One round key on a household robot works two switches: pressing its front half starts the robot, its rear half sends it home. All sizes are in mm from the pivot axis, which lies crosswise.

- Each switch stands 12 from the axis, one ahead and one behind. Its 3.5 stem ends 10.15 below the axis and makes after 1.0 of travel, at 1.6 N. Its case, 6 square, has its top 11.45 below; the stem must not be crushed.
- The saddles are slots 2.6 wide, from 19 to 22 out on each side. Their floors lie 1.25 below the axis, and a panel closes them 1.25 above it.
- The panel's hole is 33 across, and its surface lies 4 above the axis.
- The deck's opening below is 33 wide and 35 long.
- The key must not rattle, and must lie level when free.
- 60,000 a year are needed.

Level and silent at rest means that both switches must push on the key. Two blades therefore reach 10.45 down, and the two stems balance the key. They also lift its pins by 0.1, up against the panel, which leaves each blade 0.2 into its switch's travel.

Pressed, a blade moves another 1.1 and lands on the switch's case. The blades are 5.6 wide, more than the 3.5 stem, so the case takes a hard push and not the stem. The contact makes 0.3 before that, at a tilt of under 5°.

The cap is 32.2 across, 0.4 clear of the hole all round, with a 1.6 top and a 1.5 skirt. Its top lies about 1 below the panel's surface.

Pivot pins of 2.3 are moulded on and reach out to 22.5, right through the saddles. The mould parts through the pins, which makes them without slides, and the gate sits on the end of one, out of sight. ABS is strong enough for a finger and can give a good visible face, but only over thin blades: 1.6 thick at the tip, they would be 1.85 at their roots, more than the top's 1.6, and it would show two sink marks. The blades are therefore 0.7 thick at the tip, which with their draft gives 0.95 at the root, 0.6 of the top. A web just as thin and 3 deep, on each blade's side toward the axis, keeps it stiff. It ends 1 above the blade's tip, so that only the blade touches the switch.

The model, in FreeCAD:

```python
"""Rocker key. Its front half is the power key, its rear half the home key. The origin lies on its pivot."""

import math

import FreeCAD as App
import Part
from FreeCAD import Vector

SIDES = (-1, 1)  # left, right


def about(middle, size):
    return middle - size / 2, middle + size / 2


DEEP_DRAFT = 0.6
KEY_D = 33
KEY_TOP = 76.8
KEY_AXIS_Z = 73.75
KEY_STEM = 12
KEY_PIN = (2.3, 22.5)
TACT_H = 5
TACT_PRELOAD = 0.3
BOARD_Z = 57
BOARD_T = 1.6


def block(x, y, z, draft):
    """A drafted block with the spans x and y at z[0], running to z[1]."""
    x1, x2 = sorted(x)
    y1, y2 = sorted(y)
    lean = (z[1] - z[0]) * math.tan(math.radians(draft))
    # a wedge tapers along y, so it is built lying down and then stood up
    wedge = Part.makeWedge(x1, z[0], -y2, -y2 + lean, x1 + lean,
                           x2, z[1], -y1, -y1 - lean, x2 - lean)
    return wedge.rotated(Vector(0, 0, 0), Vector(1, 0, 0), 90)


top, r, (pin, end) = KEY_TOP - KEY_AXIS_Z, KEY_D / 2 - 0.4, KEY_PIN
tip = BOARD_Z + BOARD_T + TACT_H - TACT_PRELOAD - KEY_AXIS_Z  # of the blades
rim = -pin / 2 - 0.2

cap = Part.makeCylinder(r, top - rim, Vector(0, 0, rim))
cap = cap.makeFillet(0.6, [e for e in cap.Edges if e.CenterOfMass.z > top - 0.01])
cap = cap.cut(Part.makeCylinder(r - 1.5, top - 1.6 - rim + 1, Vector(0, 0, rim - 1)))

parts = []
for side in SIDES:  # pivots, and blades that land on the switches' cases
    parts.append(Part.makeCylinder(pin / 2, end - (r - 0.5), Vector(0, side * (r - 0.5), 0), Vector(0, side, 0)))
    parts.append(block(about(side * KEY_STEM, 0.7), about(0, 5.6), (tip, top - 1.6), -DEEP_DRAFT))  # thin at its root too, so that the top shows no sink mark
    parts.append(block((side * (KEY_STEM - 3.35), side * KEY_STEM), about(0, 0.7), (tip + 1, top - 1.6), -DEEP_DRAFT))  # web that stiffens the blade, clear of the switch

result = cap.multiFuse(parts).removeSplitter()
Part.show(result)
```
